A robot lifts boxes on a carrier with two side arms. The right arm is driven; this piece lets the left one turn and carries its angle encoder. Ten a year.

Take the arm's outer face as zero, outward positive. The arm is 8 mm thick, with a 42 mm bore and twelve holes for M4 on a 57 mm circle. The encoder ring has a 30 mm bore and sits from 9 to 24. A bearing, 25 mm bore and 12 wide, sits from 26 to 38. It floats in its housing, so it must be held on this piece.

Fixed stop blocks surround the axis from 1 mm outward and leave a circle of 71 mm diameter free. A 3 mm sensor cable has to pass along the axis while the arm swings through 120°. In use the radial load is 200 N at the bearing, shock included, with no driving torque. At the ends of the swing, a pin in the left arm, 44 mm off the axis, meets a stop block. Under the drive's peak of 157 N m it pushes with 3.6 kN, and the bearing on this piece must be able to take nearly all of that.

The neighbours' bores make this stiffer than the load needs. With 200 N acting 23 mm from its root, the 30 mm section sees 4.6 N m over about 2,500 mm³, or 1.8 MPa. With the 3.6 kN of a stop it sees 83 N m, or 33 MPa, about a tenth of C45's yield. That push also tilts the flange with 115 N m, which puts some 1.3 kN on the worst of its six M4 screws, a third of their usual preload. The bearing, a 6005, has a static rating of about 6 kN, so it can take the whole push. What counts is that all seats run true, so it is turned from C45 bar and blackened.

A pilot of 41.97 mm enters the arm by 5 mm. The flange is 68 mm in diameter, 1.5 mm clear of the stop blocks all round, and 7 mm thick for six M4 threads, one at every second hole of the arm. A 36 mm shoulder ends at 9 and places the encoder ring on its 29.97 mm seat.

The shaft then steps to 25.005 mm for a light press in the bearing's inner ring. A circlip groove just behind the bearing holds it on the shaft while the outer ring floats. The 14 mm bore lets the cable twist without rubbing tightly.

The model, in build123d:

```python
"""Idler shaft. z runs outward along its axis from the robot's middle; the arm's outer face, the brief's zero, is at z = 71."""

import math
from build123d import *

REDUCER_S = 92  # from the robot's middle to the seat of the reducer that drives the right arm; OUTPUT_ sizes are its output's, and both arms share its holes
OUTPUT_H = 21
OUTPUT_PCD = 57
OUTPUT_SCREWS = 12
IDLER_BEARING, IDLER_BEARING_S = (25, 47, 12), 97  # 6005
IDLER_FLANGE_D, IDLER_FLANGE_T, IDLER_SEAT_D, IDLER_SHAFT_BORE, IDLER_END = 68, 7, 30, 14, 114
ARM_OUT = REDUCER_S - OUTPUT_H
ARM_BORE = 42
THREAD = {3: (0.5, 2.5, 3.4), 4: (0.7, 3.3, 4.5), 5: (0.8, 4.2, 5.5), 6: (1, 5, 6.6), 8: (1.25, 6.8, 9)}
SEAT_OVER = 0.005
UP = (0, 0, 1)


def polar(r, angle):
    return (r * math.cos(math.radians(angle)), r * math.sin(math.radians(angle)))


def bolt_circle(pcd, count, start=0):
    return [polar(pcd / 2, start + k * 360 / count) for k in range(count)]


def turn_at(a, b, c):
    """The unit ways into and out of corner b, and the angle turned there, positive to the right."""
    into, out = (Vector(b) - Vector(a)).normalized(), (Vector(c) - Vector(b)).normalized()
    return into, out, math.atan2(-into.cross(out).Z, into.dot(out))


def outline(corners):
    """A flat face within corners (x, y) or (x, y, radius)."""
    runs = []
    for k, corner in enumerate(corners):
        at, r = Vector(corner[:2]), corner[2] if len(corner) > 2 else 0
        into, out, angle = turn_at(corners[k - 1][:2], corner[:2], corners[(k + 1) % len(corners)][:2])
        leg = r * math.tan(abs(angle) / 2)
        runs.append((at - into * leg, at + (out - into).normalized() * r * (1 / math.cos(angle / 2) - 1), at + out * leg) if leg else (at,))
    edges = []
    for before, run in zip([runs[-1], *runs], runs):
        edges.append(Edge.make_line(before[-1], run[0]))
        if len(run) == 3:
            edges.append(Edge.make_three_point_arc(*run))
    face = Face(Wire(edges))
    return face if face.normal_at().Z > 0 else -face


def turned(profile):
    """A solid of revolution about z from corners (diameter, z) or (diameter, z, radius)."""
    return Solid.revolve(Plane.XZ * outline([(d / 2, *rest) for d, *rest in profile]), 360, Axis.Z)


def ring(bore, d, start, end):
    return turned([(bore, start), (d, start), (d, end), (bore, end)])


def on_z(points, z):
    return [(x, y, z) for x, y in points]


def tapped(points, way, m, depth):
    """Threads of that depth, in holes drilled three pitches further."""
    pitch, core, _ = THREAD[m]
    return [dict(at=p, way=way, d=core, depth=depth + 3 * pitch, sink=0, ream=False, tap=m, thread=depth) for p in points]


def hole_solid(h):
    """The room that a hole takes, with its thread, countersink and drill point."""
    steps = [(h["tap"], 0), (h["tap"], h["thread"]), (h["d"], h["thread"])] if h["tap"] else [(h["d"], 0)]
    if h["sink"]:
        steps = [(h["sink"], 0), (h["d"], (h["sink"] - h["d"]) / 2)]
    point = h["d"] / 2 / math.tan(math.radians(59))
    return Plane(h["at"], z_dir=h["way"]) * turned([(0, -0.5), (steps[0][0], -0.5), *steps, (h["d"], h["depth"]), (0, h["depth"] + point)])


def cut_holes(holes):
    for h in holes:
        add(hole_solid(h), mode=Mode.SUBTRACT)


def lathe_piece(outside, inside, holes=()):
    """A turned piece from its outer and inner profile, both listed with z rising."""
    with BuildPart() as piece:
        add(turned(outside + inside[::-1]))
        cut_holes(holes)
    return piece.part


OUTPUT_BOLTS = bolt_circle(OUTPUT_PCD, OUTPUT_SCREWS)
IDLER_BOLTS = OUTPUT_BOLTS[::2]
CLIP_S = IDLER_BEARING_S + IDLER_BEARING[2]
CLIP_GROOVE = (23.9, 1.3)
IDLER_PILOT_S, IDLER_FLANGE_END = ARM_OUT - 5, ARM_OUT + IDLER_FLANGE_T
IDLER_SHAFT_OUTSIDE = [
    (ARM_BORE - 1.63, IDLER_PILOT_S), (ARM_BORE - 0.03, IDLER_PILOT_S + 0.8), (ARM_BORE - 0.03, ARM_OUT), (IDLER_FLANGE_D, ARM_OUT),
    (IDLER_FLANGE_D, IDLER_FLANGE_END),
    (IDLER_SEAT_D + 6, IDLER_FLANGE_END), (IDLER_SEAT_D + 6, IDLER_FLANGE_END + 2), (IDLER_SEAT_D - 0.03, IDLER_FLANGE_END + 2),
    (IDLER_SEAT_D - 0.03, IDLER_BEARING_S - 0.5), (IDLER_SEAT_D - 1, IDLER_BEARING_S),
    (IDLER_BEARING[0] + SEAT_OVER, IDLER_BEARING_S), (IDLER_BEARING[0] + SEAT_OVER, IDLER_END - 0.8), (IDLER_BEARING[0] - 1.6, IDLER_END),
]
IDLER_SHAFT_INSIDE = [(IDLER_SHAFT_BORE, IDLER_PILOT_S), (IDLER_SHAFT_BORE, IDLER_END)]
IDLER_SHAFT_HOLES = tapped(on_z(IDLER_BOLTS, ARM_OUT), UP, 4, IDLER_FLANGE_T + 2)

with BuildPart() as shaft:
    add(lathe_piece(IDLER_SHAFT_OUTSIDE, IDLER_SHAFT_INSIDE, IDLER_SHAFT_HOLES))
    add(ring(CLIP_GROOVE[0], IDLER_SEAT_D, CLIP_S, CLIP_S + CLIP_GROOVE[1]), mode=Mode.SUBTRACT)

result = shaft.part
```
